Two upright plates, 170 mm apart and 15 mm thick, carry a tilting chuck on a welding table, and this part joins them at the back. Measured from the tilt axis, each plate has a 6.6 mm hole for it, 150 mm to the rear and 18 mm down. It is also the end stop: when the chuck is tilted upright, the flat back of its carrier must come to rest level, 12 mm below the tilt axis, leaning on the part with about 160 N. Spatter and grinding dust fall on it. 120 are made a year.

The stop fixes the diameter. The holes lie 18 mm below the tilt axis and the carrier must rest at 12 mm, so the radius is 6 mm: plain 12 mm round bar. Being round, it gives the same stop height however it is turned when fitted.

Its length is the plates' distance, 170 mm, with both ends faced square so that it sets that distance when tightened. An M6 thread, 15 mm deep, in each end takes a screw through the plate. Nothing else has to be machined.

Even if the whole 160 N met it in the middle, the bending stress would be 160 × 170 / 4 / 170 mm³ = 40 MPa. Stainless 303 resists the shop's dust without a coating that the carrier would wear through, and it cuts easily.

The model, in OpenSCAD:

```openscad
// Tie rod. z runs along it, from the middle of one end; the tilt axis is parallel to it, 150 mm further forward and 18 mm higher.

$fn = 96;

TIE_ROD_BAR = 12;
TIE_ROD_THREAD = 15;
QUADRANT_GAP = 170;
THREAD = 6;
PITCH = 1;
EDGE = 0.5;
eps = 0.01;

function tap_drill(size, pitch) = round((size - pitch) * 20) / 20;

// A round bar with both ends chamfered.
module turned(d, length, edge = EDGE) {
    rotate_extrude()
        polygon([
            [0, 0],
            [d / 2 - edge, 0],
            [d / 2, edge],
            [d / 2, length - edge],
            [d / 2 - edge, length],
            [0, length]
        ]);
}

// Blind thread going up from z = 0, drilled two pitches further.
module tapped(size, pitch, depth) {
    translate([0, 0, -eps])
        cylinder(d = size, h = depth + eps);
    translate([0, 0, -eps])
        cylinder(d = tap_drill(size, pitch), h = depth + 2 * pitch + eps);
}

difference() {
    turned(TIE_ROD_BAR, QUADRANT_GAP);
    tapped(THREAD, PITCH, TIE_ROD_THREAD);
    translate([0, 0, QUADRANT_GAP])
        mirror([0, 0, 1])
            tapped(THREAD, PITCH, TIE_ROD_THREAD);
}
```
